A rover carries an ultraviolet tube across its front, and this part holds the tube's two lamp holders on the end of the electronics box. Heights are measured down from the lid's underside, widths from the centreline. The box's end face has M3 fixing points at 69 mm either side, 8 mm down, with threads behind it. The tube's axis is 20 mm down and 19 mm ahead of that face; each holder's flat foot is 13 mm behind the axis and takes one M3 screw at 59 mm either side, 20 mm down. Two lamp wires a side, 1.3 mm thick, come out of the box at 59 mm either side, 32 mm down. Side brackets stand 155 mm apart and reach 38 mm down. The lamp weighs under 30 g. Twenty a year, indoors.

The tube's axis fixes the thickness: 19 mm less the holders' 13 mm leaves 6 mm. That is also two diameters of M3 thread, so the holders screw straight into the plate.

I take black acetal sheet, of a grade stabilised against ultraviolet with carbon black. Plain white acetal would chalk and crack here, with the tube's axis only 13 mm ahead of the plate's front. It insulates the lamp's wiring from the metal box, cuts cleanly by laser and taps well. At this weight strength decides nothing.

The plate is 154.4 mm wide, 0.3 mm clear of each bracket, and runs from 0.3 to 37 mm below the lid. The upper pair of holes is 3.4 mm clearance for the screws into the box, and the middle pair is tapped M3 for the holders. The lower pair, 5 mm across, lies in line with the wires' exits, so each pair of wires runs straight through.

The part in FreeCAD (millimetres):

```python
"""Lamp plate, seen from the front: x from the centreline, y up from the floor (the lid's underside is at BOX_TOP), z forward from the box's end face."""

import FreeCAD as App
import Part
from FreeCAD import Vector

PLATE = 6
CLEAR = {2: 2.4, 3: 3.4, 4: 4.5, 5: 5.5, 6: 6.6}
SLIP = 0.3
BOX_W = 155
BOX_TOP = 199
LAMP_Z = 179
BRACKET_Z = 161
LAMP_PLATE_SCREWS = [(-69, 191), (69, 191)]
HOLDER_SCREW_Y, LAMP_WIRE_Y, LAMP_WIRE_Z, LAMP_WIRE_D = 59, 59, 167, 5


def span(x0, x1, y0, y1, r):
    """A plate between four edges, its corners rounded."""
    box = Part.makeBox(x1 - x0, y1 - y0, PLATE, Vector(x0, y0, 0))
    corners = [e for e in box.Edges if e.BoundBox.ZLength > PLATE / 2]
    return box.makeFillet(r, corners)


def holes(d, points):
    """Round holes through the plate."""
    return [Part.makeCylinder(d / 2, PLATE + 2, Vector(x, y, -1)) for x, y in points]


plate = span(SLIP - BOX_W / 2, BOX_W / 2 - SLIP, BRACKET_Z + 1, BOX_TOP - SLIP, 1)
plate = plate.cut(
    holes(CLEAR[3], LAMP_PLATE_SCREWS)
    + holes(3, [(s * HOLDER_SCREW_Y, LAMP_Z) for s in (-1, 1)])
    + holes(LAMP_WIRE_D, [(s * LAMP_WIRE_Y, LAMP_WIRE_Z) for s in (-1, 1)])
)

result = plate
Part.show(result)
```
